Nine needles on a moving hub stamp through the open front of this piece, whose rim glides over wet skin and sets how deep they go; the operator must see them. Measured back from the rim, the hub's front face moves between 0 and 5.25 mm; the face is 6.7 mm across, with a 7.4 mm band ending 4.5 mm behind it, and the hub makes 2.75 mm strokes about 117 times a second. At 20.8 mm the piece seats on an 11 mm shoulder with a spigot 3 mm long and 8.45 to 8.6 mm across; it is pressed on the skin with up to 10 N, sterilised at up to 60 °C and discarded after one treatment, at 2,000 a year.

The needles must be visible, so the shell is clear PC, injection moulded in one piece.

The bore grows from 7.8 mm at the rim to 8.8 mm at the rear. This taper releases the core from behind. It leaves about 0.3 mm round the hub's band at its foremost point and 0.1 mm round the spigot for glue.

The outside grows from 9.8 to 11 mm, so the wall stays between about 1.0 and 1.2 mm and ends level with the shoulder. Both edges of the rim are rounded by 0.3 mm to glide. A 10 N press on its 28 mm² of section is under 0.4 MPa.

The hub works like a loose piston. A 1 mm hole in the side, 14 mm behind the rim, lets air in and lessens the suction on the skin. It widens slightly outward, so its side core can draw.

CAD program (OpenSCAD, mm):

```openscad
// Cartridge shell.

$fn = 96;

PLAY = 0.1;
BASE_X = 20.8;
// corners: x, diameter, fillet radius
SHELL_OUT = [[0, 9.8, 0.3], [4, 10.4, 20], [BASE_X, 11]];
SHELL_BORE = [[0, 7.8, 0.3], [BASE_X, 8.8]];
VENT_X = 14;
VENT_D = 1;
ARC_STEPS = 16;

function reverse(list) = [for (i = [len(list) - 1 : -1 : 0]) list[i]];
function unit(v) = v / norm(v);

// radius and height of a corner in the revolved profile
function point(corner) = [corner[1] / 2, corner[0]];

// arc of radius r that rounds corner p between its neighbours a and b
function fillet(a, p, b, r) =
    let (
        u = unit(a - p),
        v = unit(b - p),
        inward = unit(u + v),
        along = unit(v - u),
        half = acos(u * v) / 2,
        centre = p + inward * r / sin(half)
    )
    [for (i = [0 : ARC_STEPS])
        let (angle = (90 - half) * (2 * i / ARC_STEPS - 1))
        centre + r * (along * sin(angle) - inward * cos(angle))];

module section(corners) {
    n = len(corners);
    polygon([
        for (i = [0 : n - 1])
            let (
                corner = corners[i],
                p = point(corner),
                a = point(corners[(i + n - 1) % n]),
                b = point(corners[(i + 1) % n])
            )
            each len(corner) > 2 ? fillet(a, p, b, corner[2]) : [p]
    ]);
}

module vent() {
    translate([VENT_X, 0, -3.5])
        mirror([0, 0, 1])
            cylinder(h = 3, d1 = VENT_D, d2 = VENT_D + PLAY);
}

difference() {
    rotate([0, 90, 0])
        rotate_extrude()
            section(concat(SHELL_OUT, reverse(SHELL_BORE)));
    vent();
}
```
